Under a tractor's steering head, greased gears must be shielded from the spray of the front wheel; 120 shields a year. Measure down from the head plate's underside and outward from the steering axis. The main gear, 310 mm across its teeth, is raised into place from below after the shield is fitted. Two pinions and an idler hang beside it; their screw heads reach 47 mm down, and the idler reaches 211 mm forward. A disc of 350 mm diameter turns with the fork, its top 54 mm down. Frame plates stand 208 mm to the left and right, and the head plate offers room for screws from 262 mm ahead to 222 mm behind. There is no load but its own weight, grease and water.

Only 7 mm lies between the lowest screw heads and the turning disc, so the floor must be thin and flat. I bend it from 2 mm DC01 sheet, with its floor 49 to 51 mm down: 2 mm under the screws and 3 mm over the disc.

The pan is a simple trough. Front and rear walls end in flanges with four holes for M6 screws into the head plate. The sides stay open, because the frame plates close them; at 414 mm wide the pan leaves 1 mm each side. Four bends are all it needs, with no corner welds.

A 316 mm hole lets the gear pass with 3 mm all round. The disc below overlaps that hole by 17 mm, so spray meets a labyrinth instead of the teeth. The front wall stands 232 mm ahead, 21 mm clear of the idler. Powder coating protects the sheet.

The part in build123d (millimetres):

```python
"""Gear pan."""

from functools import cache
from math import copysign
from build123d import *

def both(*points):
    """Each point and its mirror image in x."""
    return [(s * p[0], *p[1:]) for p in points for s in (-1, 1)]


WHEELBASE, TRAIL = 1110, 25
REAR_Y = 25
FRONT_Y = REAR_Y - WHEELBASE
STEER_Y = FRONT_Y - TRAIL
THROUGH = 2500  # a hole of this depth, both ways, passes any piece
CLEAR = {3: 3.4, 4: 4.5, 5: 5.5, 6: 6.6, 8: 9, 10: 11, 12: 13.5, 16: 17.5, 20: 21}
MEMBER_T = 10
FRONT_MEMBER_X = 218
HEAD_Z = 520
HEAD_T = 12
SHEET_T = 2
PAN_Z, PAN_Y, PAN_FOOT, PAN_HOLE = 457, (-1342, -940), 28, 316  # pan and splash disc overlap, and keep the wheel's spray from the teeth
PAN_SCREWS = both((160, PAN_Y[0] - 17), (160, PAN_Y[1] + 17))


def shifted(corners, d, closed=True):
    """Corners (x, y[, radius]) moved by d to the right of their run: outward, if they run anticlockwise."""
    out, n = [], len(corners)
    for k, c in enumerate(corners):
        here = Vector(*c[:2])
        a = (here - Vector(*corners[k - 1][:2])).normalized() if closed or k else None
        b = (Vector(*corners[(k + 1) % n][:2]) - here).normalized() if closed or k < n - 1 else a
        a = b if a is None else a
        p = here + Vector(a.Y + b.Y, -a.X - b.X) * (d / (1 + a.dot(b)))
        r = max(c[2] + d * copysign(1, a.cross(b).Z), 0) if len(c) > 2 and c[2] else 0
        out.append((p.X, p.Y, r))
    return out


def outline(corners):
    """A face through corners (x, y) or (x, y, radius)."""
    with BuildSketch() as sketch:
        Polygon(*[c[:2] for c in corners], align=None)
        for c in corners:
            if len(c) > 2 and c[2]:
                fillet(sketch.vertices().sort_by_distance((*c[:2], 0))[0], c[2])
    return sketch.sketch


def folded(points, t, r=None):
    """Section of bent sheet: the points are one face, the metal lies to their left. r is the inside radius; a third number is that face's own."""
    r = r or t
    face = [points[0]]
    for a, b, c in zip(points, points[1:], points[2:]):
        left = (b[0] - a[0]) * (c[1] - b[1]) > (b[1] - a[1]) * (c[0] - b[0])
        face.append(b if len(b) > 2 else (*b, r + t * left))
    face.append(points[-1])
    return outline(face + shifted(face, -t, closed=False)[::-1])


def side(x):
    """The plane at x whose sketch coordinates are (y, z); it faces +x."""
    return Plane.YZ.offset(x)


def drill(points, d, plane=Plane.XY, depth=None):
    """Holes in the part that is being built: right through, or so deep under the plane."""
    with Locations(*[plane.location * Pos(*p) for p in points]):
        if depth:
            Cylinder(d / 2, depth, align=(Align.CENTER, Align.CENTER, Align.MAX), mode=Mode.SUBTRACT)
        else:
            Hole(d / 2, THROUGH)


@cache
def make_gear_pan():
    """It hangs from the head plate, between the front members; the gear passes through its hole.
    The head plate's underside is at z = 508, the steering axis at x = 0, y = -1110; -y is forward."""
    (front, rear), top = PAN_Y, HEAD_Z - HEAD_T - SHEET_T
    with BuildPart() as part:
        extrude(side(0) * folded([(front - PAN_FOOT, top), (front - SHEET_T, top), (front - SHEET_T, PAN_Z), (rear + SHEET_T, PAN_Z), (rear + SHEET_T, top), (rear + PAN_FOOT, top)], SHEET_T),
                amount=FRONT_MEMBER_X - MEMBER_T - 1, both=True)
        drill([(0, STEER_Y)], PAN_HOLE)
        drill(PAN_SCREWS, CLEAR[6])
    return part.part


result = make_gear_pan()
```
